Design the wheel body for the casters of a powered wheelchair; 40 are needed a year.

All sizes are from the wheel's middle plane and axis. The tyre is a solid rubber ring, 152 mm outside and 50 mm wide. It is made to stretch onto a 112 mm seat with a middle ridge of 118 mm diameter and 12 mm width. The wheel turns on an 8 mm bolt in a fork with 54 mm between its legs. Two 608 bearings (8 × 22 × 7 mm) carry it, their outer faces 22 mm either side of the middle. A spacer of 12 mm diameter holds their inner rings 30 mm apart.

One wheel may carry 1,350 N. It runs at up to 280 rpm, on wet pavements too, and gets no maintenance.

Forty a year is too few for a mould, so the hub is turned from an acetal billet. Acetal doesn't rust, needs no finish and is stiff enough here: each bearing passes 675 N into a 22 × 7 mm seat, 4.4 MPa.

The body is 44 mm wide, which puts the bearings flush with its faces and leaves 5 mm to each fork leg. Outside it is 112 mm, with the 118 × 12 mm ridge that keeps the stretched tyre from walking sideways. The edges have 1 mm chamfers, so the tyre slides on without being cut.

The bearing seats are 21.94 mm, 0.06 mm under the outer ring. Plastic gives more than metal, so it needs this larger interference to hold the ring. Between the seats the bore narrows to 18 mm. That leaves a 2 mm shoulder behind each outer ring and 3 mm of room round the spacer.

The model, in CadQuery:

```python
"""Caster hub."""

import cadquery as cq

TIGHT_PLASTIC = 0.06

CASTER_HUB_W, CASTER_HUB_D, CASTER_RIDGE = 44, 112, (118, 12)
BEARING_D, BEARING_W = 22 - TIGHT_PLASTIC, 7  # for 608 bearings
BORE_D = 18

ridge = (
    cq.Workplane("XY")
    .circle(CASTER_RIDGE[0] / 2)
    .extrude(CASTER_RIDGE[1] / 2, both=True)
    .edges("%CIRCLE")
    .chamfer(1)
)

hub = (
    cq.Workplane("XY")
    .circle(CASTER_HUB_D / 2)
    .extrude(CASTER_HUB_W / 2, both=True)
    .edges("%CIRCLE")
    .chamfer(1)
    .union(ridge)
)

# bore with a bearing seat at each end
hub = (
    hub.faces(">Z").workplane().hole(BORE_D)
    .faces(">Z").workplane().hole(BEARING_D, BEARING_W)
    .faces("<Z").workplane().hole(BEARING_D, BEARING_W)
)

# inside corners of the bore, then the mouths of the seats
hub = hub.edges(cq.selectors.RadiusNthSelector(0)).chamfer(0.5)
hub = hub.faces("<Z or >Z").edges(cq.selectors.RadiusNthSelector(0)).chamfer(0.5)

result = hub
```
